We need a bearing housing for the joint at the top of a motion platform's leg; 60 a year. The leg's pin crosses the swivel axis at the datum, and z runs along that axis into the housing.

Inside, from the pin: a 40 × 62 × 7 shaft seal from z = 65, then two 30206 taper roller bearings (62 mm outside, 17.25 wide), whose outer rings back onto z = 91.25 and z = 150. A round cover, 85 mm across, closes the end at z = 170 with four M5 screws on a 73 mm circle, at 45°.

The housing sits 45 mm from the axis on a plate with a register 88.2 mm wide and 2 deep. M8 screws come through the plate at 33 mm either side, z = 101 and 134, and reach 14.5 mm in. A twin's axis is 100 mm away. Keep everything beyond z = 63. In an overrun the leg may pull with 8 kN or push with 11 kN. The bearings must be greasable from outside.

Two bearing seats in line and a flat base suit a block milled from 6061 bar, with the seats bored. At 60 a year a casting would not pay for its pattern.

The block is 105 mm long and 88 wide, which fits the register and leaves 12 mm to its twin. Both outer rings back onto a middle shoulder, bored 50 mm. This spreads the points where the bearings carry, to 87 mm apart. The seats are 61.96 mm, a press fit for aluminium, and leave 13 mm of wall at the sides.

An 8 kN pull at the pin levers on the front screws with about 8 kN each. Over 14.5 mm of M8 thread that is some 44 MPa, which aluminium bears. The threads are 18 mm deep and lie beside the narrower middle bore.

The top stands 43 mm above the axis, just over the cover's radius, with 16 mm bevels. An M8 × 1 nipple hole in its middle feeds the space between the bearings.

CAD program (CadQuery, mm):

```python
"""Upper housing. Here z = 0 is its front face, 65 mm from the pin."""

import math
import cadquery as cq

PITCH = {5: 0.8, 8: 1.25}
CORE = {5: 4.2, 8: 6.8}  # tap drills
UPPER = dict(length=105, width=88, base=45, top=43, bevel=16, screw=8, screw_x=33, tap=18)
HOUSING_SCREW_IN = 36  # from each end
HOUSING_EDGE = 2
TAPER_OD = 62
TAPER_T = 17.25
SEAL_W = 7
SEAL_GAP = 2
HOUSING_BORE, REAR_SEAT = 50, 20
TAPER_SEAT = TAPER_OD - 0.04  # P7, for an aluminium housing
FRONT_SEAT = SEAL_W + SEAL_GAP + TAPER_T
COVER_PCD = 73
COVER_SCREW = 5
COVER_HOLES = [(COVER_PCD / 2 * math.cos(math.radians(a)), COVER_PCD / 2 * math.sin(math.radians(a))) for a in range(45, 360, 90)]
COVER_TAP = 14
NIPPLE_D, NIPPLE_PITCH, NIPPLE_TAP = 8, 1, 9


def tapped(spots, size, depth, pitch=None):
    """Blind threads at the given spots, drilled three pitches deeper."""
    core = size - pitch if pitch else CORE[size]
    thread = spots.circle(size / 2).extrude(-depth)
    drill = spots.circle(core / 2).extrude(-(depth + 3 * (pitch or PITCH[size])))
    return thread.union(drill)


def housing_screws(joint):
    return [(x, z) for x in (-joint["screw_x"], joint["screw_x"]) for z in (HOUSING_SCREW_IN, joint["length"] - HOUSING_SCREW_IN)]


def housing_outline(joint):
    side, base, top, bevel = joint["width"] / 2, joint["base"], joint["top"], joint["bevel"]
    return [(-side, -base), (side, -base), (side, top - bevel), (side - bevel, top), (bevel - side, top), (-side, top - bevel)]


joint = UPPER

length = joint["length"]
bore = [(TAPER_SEAT + 2, 0), (TAPER_SEAT, 1), (TAPER_SEAT, FRONT_SEAT), (HOUSING_BORE, FRONT_SEAT), (HOUSING_BORE, length - REAR_SEAT),
        (TAPER_SEAT, length - REAR_SEAT), (TAPER_SEAT, length - 1), (TAPER_SEAT + 2, length)]
bore_tool = (
    cq.Workplane("XZ")
    .polyline([(0, 0), *[(d / 2, z) for d, z in bore], (0, length)])
    .close()
    .revolve(360, (0, 0), (0, 1))
)

cover_spots = cq.Workplane("XY", origin=(0, 0, length)).pushPoints(COVER_HOLES)
screw_spots = cq.Workplane("XZ", origin=(0, -joint["base"], 0)).pushPoints(housing_screws(joint))
nipple_spot = cq.Workplane("ZX", origin=(0, joint["top"], length / 2)).pushPoints([(0, 0)])

block = (
    cq.Workplane("XY")
    .polyline(housing_outline(joint))
    .close()
    .extrude(length)
    .faces("<Z or >Z")
    .edges("not <Y")
    .chamfer(HOUSING_EDGE)
    .cut(bore_tool)
    .cut(tapped(cover_spots, COVER_SCREW, COVER_TAP))
    .cut(tapped(screw_spots, joint["screw"], joint["tap"]))
    .cut(tapped(nipple_spot, NIPPLE_D, NIPPLE_TAP, NIPPLE_PITCH))
    .cut(nipple_spot.circle((NIPPLE_D - NIPPLE_PITCH) / 2).extrude(-joint["top"]))
)

result = block
```
